- Holds a position encoder down on its bracket. Three share the work, at 120°.
- Datum: the bracket's flat rear face and the encoder's axis.
- Encoder: flange of 38 mm diameter whose top stands 1 mm above the face. Above it is a groove, 34.6 mm across and 3.2 mm high, then a body up to 39 mm across.
- Screw: M2.5, 24.5 mm from the axis, tightened to 0.15 N m (about 300 N), with a spring washer of 6 mm.
- At least 100 N on the flange at each place, so that gear forces and vibration do not shift it.
- For an encoder change it must come free with the screw out, by sliding away from the axis.
- Workshop air with metal dust; must not rust.
- 1,200 a year.

I make it a small lever. A heel stands on the bracket outside the screw, and a toe dips into the groove and bears on the flange. The heel is 3.95 mm from the screw and the toe's edge 6.3 mm, so the flange gets 300 x 3.95 / 10.2 = 116 N.

The strip is 1.5 mm thick and 6.5 mm wide. Its underside lies 2.6 mm above the bracket, and the toe slopes down at 25° to meet the flange 1 mm up. The tip stops at a radius of 17.6 mm, 0.3 mm short of the groove's floor.

The screw hole, 2.9 mm, is the weak section: 116 x 6.3 = 730 N mm on 1.35 mm³ is up to 540 MPa, taking the screw as a point load. Soft DC01 would yield. It is easy to cut and bend, though, so it is formed soft, then carbonitrided, zinc-plated and baked. A tightening test must confirm it.

The model, in CadQuery:

```python
"""Encoder clamp. A strap clamp: the heel stands on the bracket, and 0.15 N m on the screw puts 115 N on the encoder's flange.
The origin is on the screw's axis, at the strip's underside: the bracket's face is at z = -2.6, and the encoder's axis at x = -24.5."""

from math import cos, radians, sin, tan
import cadquery as cq

CLEAR = {2.5: 2.9, 3: 3.4, 4: 4.5}
ENCODER_SEAT = 1
CLAMP_T = 1.5
CLAMP_W = 6.5
CLAMP_BEND = 0.8
CLAMP_RISE, CLAMP_HEEL, CLAMP_KNEE, CLAMP_TOE_ANGLE = 2.6, 3.2, 3, 25
ENCODER_FLANGE_T = 2

CLAMP_DROP = CLAMP_RISE - (ENCODER_FLANGE_T - ENCODER_SEAT)

toe = radians(CLAMP_TOE_ANGLE)
toe_x = -CLAMP_KNEE - (CLAMP_DROP + CLAMP_T / 2 * (1 - cos(toe))) / tan(toe)
toe_dx = CLAMP_T / 2 * sin(toe)
knee_dx = CLAMP_T / 2 * tan(toe / 2)

clamp = (
    cq.Workplane("XZ")
    .polyline([
        (CLAMP_HEEL, -CLAMP_RISE),
        (CLAMP_HEEL + CLAMP_T, -CLAMP_RISE),
        (CLAMP_HEEL + CLAMP_T, CLAMP_T),
        (-CLAMP_KNEE - knee_dx, CLAMP_T),
        (toe_x - toe_dx, CLAMP_T * cos(toe) - CLAMP_DROP),
        (toe_x + toe_dx, -CLAMP_DROP),
        (-CLAMP_KNEE + knee_dx, 0),
        (CLAMP_HEEL, 0),
    ])
    .close()
    .extrude(CLAMP_W / 2, both=True)
)

# The outsides of the two bends, then their insides
clamp = clamp.edges("|Y").edges(">Z").fillet(CLAMP_BEND + CLAMP_T)
clamp = clamp.edges("|Y").filter(lambda e: abs(e.Center().z) < 1e-4).fillet(CLAMP_BEND)

clamp = clamp.faces(">Z").workplane(origin=(0, 0, CLAMP_T)).hole(CLEAR[2.5], CLAMP_T)

result = clamp
```
